- Holds a satellite antenna, 185 mm across and 0.5 kg, above a field robot, steady enough to steer by.
- Foot: an aluminium plate, 110 x 170 mm, permanently joined under this part. Its upper face is the datum.
- Head: a block 83.6 mm square and 20 mm thick carries the antenna. It sits inside the top, flush with it, and has an M6 thread in the middle of each of its four sides. It must come out again.
- The tallest thing nearby, a swinging arm, reaches 272 mm above the datum, and the antenna must look over it.
- Someone may grab it: allow 300 N sideways at the antenna, up to 115 mm above this part.
- Rain gets in. 10 a year.

Steadiness counts for more than strength here. Square tube of 90 x 90 x 3 mm takes the 83.6 mm head with 0.2 mm to spare on each side, by its nominal size. Stock tube can stray by half a millimetre, which is more than that play, so each top end is tried with its head and filed inside where it is tight. Cut 275 mm long, it ends 3 mm above the tallest neighbour, with the whole antenna above that. Grabbed with 300 N at 390 mm, it sees 117 Nm, or 4 MPa, and bends less than 0.1 mm.

6063 tube is a stock section, welds to the aluminium foot and stays bare outdoors. The work is one saw cut, a few holes drilled in a jig, and trying the head in the top end, with some filing where it is tight.

Four 6.6 mm holes, 10 mm below the top, meet the threads at the middle of the head's sides, so four screws hold it from all sides and it can be lifted out. One more 6.6 mm hole, 10 mm above the foot in the rear wall, drains the rain down to the hole's lower edge. Below that, 6.7 mm of water, about 47 ml, stays on the foot until it dries; it has open room above it if it freezes.

CAD program (build123d, mm):

```python
"""Antenna post."""

from build123d import *

HOLE = {3: 3.4, 4: 4.5, 5: 5.5, 6: 6.6, 8: 9, 10: 11, 12: 13.5, 14: 15.5}  # clearance holes
RAIL = 100
BEAM_Z = 955
POST = 90
POST_WALL = 3
POST_R = 3
POST_TOP = 1288
POST_FOOT_T = 8
POST_DRAIN_Z = 10
POST_Z = BEAM_Z + RAIL / 2 + POST_FOOT_T
POST_HEAD_T = 20


def tube_section(plane, width, height, wall, radius):
    with BuildSketch(plane) as section:
        RectangleRounded(width, height, radius)
        if radius > wall:
            RectangleRounded(width - 2 * wall, height - 2 * wall, radius - wall, mode=Mode.SUBTRACT)
        else:
            Rectangle(width - 2 * wall, height - 2 * wall, mode=Mode.SUBTRACT)
    return section.sketch


def holes(spots, diameter, plane=Plane.XY):
    with BuildSketch(plane) as circles:
        with Locations(*spots):
            Circle(diameter / 2)
    return circles.sketch


height = POST_TOP - POST_Z
with BuildPart() as post:
    extrude(tube_section(Plane.XY, POST, POST, POST_WALL, POST_R), height)
    for plane in (Plane.XZ, Plane.YZ):
        extrude(holes([(0, height - POST_HEAD_T / 2)], HOLE[6], plane), POST, both=True, mode=Mode.SUBTRACT)
    extrude(holes([(0, POST_DRAIN_Z)], HOLE[6], Plane.YZ), POST, mode=Mode.SUBTRACT)

result = post.part
```
